- Joins a servo motor to the back of a strain wave gear in a robot's shoulder, and centres one on the other.
- Datum: the gear's flat back face.
- Gear: a centring recess 86 mm across and 2 mm deep; four M5 threads on a 100 mm circle. Its input hub, 36 mm across, ends 1 mm below the face.
- Motor: 80 mm square flange, pilot 70 mm by 2.5 mm high, four 5.5 mm holes on a 90 mm circle, shaft 19 mm by 28 mm. The shaft must enter the hub by at least 14 mm.
- Motor and this piece go in, ahead of the gear's flange, through a 113 mm bore.
- Loads: a 3.5 kg motor and 7.2 N m of peak torque.
- Greased inside, closed to the booth. 300 a year.

Both pilots must share one axis, or the motor's shaft would run out in the gear. That makes this a turned part: 6061-T6 bar, with the screw holes milled afterwards.

The shaft sets the thickness. At 12 mm, 28 − 12 − 1 = 15 mm of shaft stands in the hub. The motor's M5 threads run through the full 12 mm. At 45 − 2.5 = 42.5 mm from the axis they also nick the spigot, whose radius is 42.98 mm, by 0.5 mm at four places. The burrs there must come off, as the spigot has only 0.04 mm of play in the gear.

A spigot of 85.96 mm centres the gear, and a recess of 70.04 mm takes the motor. The 40 mm bore clears the 36 mm hub, which the spigot overlaps slightly. The outside is 112 mm, to pass the 113 mm bore.

The gear's screws lie at the middle of the motor's flat sides, turned 45° from the motor's own. Their heads are sunk 5.5 mm, so they stay below the face.

CAD program (CadQuery, mm):

```python
"""J2 adapter."""

import cadquery as cq

CLEARANCE = {3: 3.4, 4: 4.5, 5: 5.5, 6: 6.6, 10: 11}  # ISO 273 medium
POCKET = {3: 6.5, 4: 8, 5: 10, 6: 11}
LEAD_IN = 0.5
SLIP = 0.04  # play of a pilot or a loose dowel

MOTOR_PILOT, MOTOR_CIRCLE, MOTOR_SCREW = 70, 90, 5

J2_ADAPTER = 12
J2_ADAPTER_SCREW, J2_ADAPTER_CIRCLE, J2_ADAPTER_GRIP = 5, 100, 6.5
J2_SPIGOT, J2_ADAPTER_D = 86, 112
J2_ADAPTER_OUTLINE = ((40, -1.5), (J2_SPIGOT - SLIP - 1, -1.5), (J2_SPIGOT - SLIP, -1), (J2_SPIGOT - SLIP, 0), (J2_ADAPTER_D, 0), (J2_ADAPTER_D, J2_ADAPTER),
                      (MOTOR_PILOT + SLIP + 1, J2_ADAPTER), (MOTOR_PILOT + SLIP, J2_ADAPTER - LEAD_IN), (MOTOR_PILOT + SLIP, J2_ADAPTER - 3.5), (40, J2_ADAPTER - 3.5))

adapter = (
    cq.Workplane("XZ")
    .polyline([(d / 2, z) for d, z in J2_ADAPTER_OUTLINE])
    .close()
    .revolve(360, (0, 0, 0), (0, 1, 0))
)

# Clearance holes, with pockets for the heads
adapter = (
    adapter.faces(">Z")
    .workplane(origin=(0, 0, J2_ADAPTER))
    .polarArray(J2_ADAPTER_CIRCLE / 2, 0, 360, 4)
    .cboreHole(CLEARANCE[J2_ADAPTER_SCREW], POCKET[J2_ADAPTER_SCREW], J2_ADAPTER - J2_ADAPTER_GRIP)
)

# Tapped holes for the motor's screws, which run right through
adapter = (
    adapter.faces(">Z")
    .workplane(origin=(0, 0, J2_ADAPTER))
    .polarArray(MOTOR_CIRCLE / 2, 45, 360, 4)
    .hole(MOTOR_SCREW)
)

result = adapter
```
